A bench's seat board has to be fixed to the two upright steel plates that carry it. Take the front end of those plates' top edges as x = 0, midway between them. The edges are 5 mm thick, 100 mm apart inside, and run back to x = −93. The board is 18 mm plywood, about 290 mm wide there, with M8 threaded inserts at x = −118 and +68, 73 mm either side of the middle. Its cover is stapled underneath, which leaves a bare opening from x = −156 to +94, at least 230 mm wide. A load of 5.9 kN is spread along the seat from x = −187 to +207. The pad must come off from below for re-covering. 2,000 benches a year use one each.

A flat plate across both edges is enough. It is 220 × 180 mm, so it lies inside the cover's opening and leaves 17 mm from each hole's centre to the nearest edges. Four 9 mm holes take the M8 bolts from below, and the corners are rounded to 15 mm.

The part of the load ahead of x = 0 bends the seat there: 15 N/mm × 207² / 2 = 320 Nm. Board and plate bend together, and the plywood is about three times as stiff, so the steel takes roughly a quarter. That is 80 Nm on a section of 180 × 5 mm, about 107 MPa. S355 leaves room for the load crowding towards the two edges.

The plate is laser-cut and deburred, welded along both edges, and powder coated with the frame.

CAD program (CadQuery, mm):

```python
"""Seat mount. The origin is midway between the upright plates, on their top edges and 25 mm behind the edges' front end; x points forward, z up to the board."""

import cadquery as cq

PLATE = 5
M8_HOLE = 9
SEAT_MOUNT, SEAT_BOLTS = (220, 180), (186, 146)
radius = 15

result = (
    cq.Workplane("XY")
    .box(*SEAT_MOUNT, PLATE, centered=(True, True, False))
    .edges("|Z")
    .fillet(radius)
    .faces(">Z")
    .workplane(origin=(0, 0, PLATE))
    .rarray(*SEAT_BOLTS, 2, 2)
    .hole(M8_HOLE)
)
```
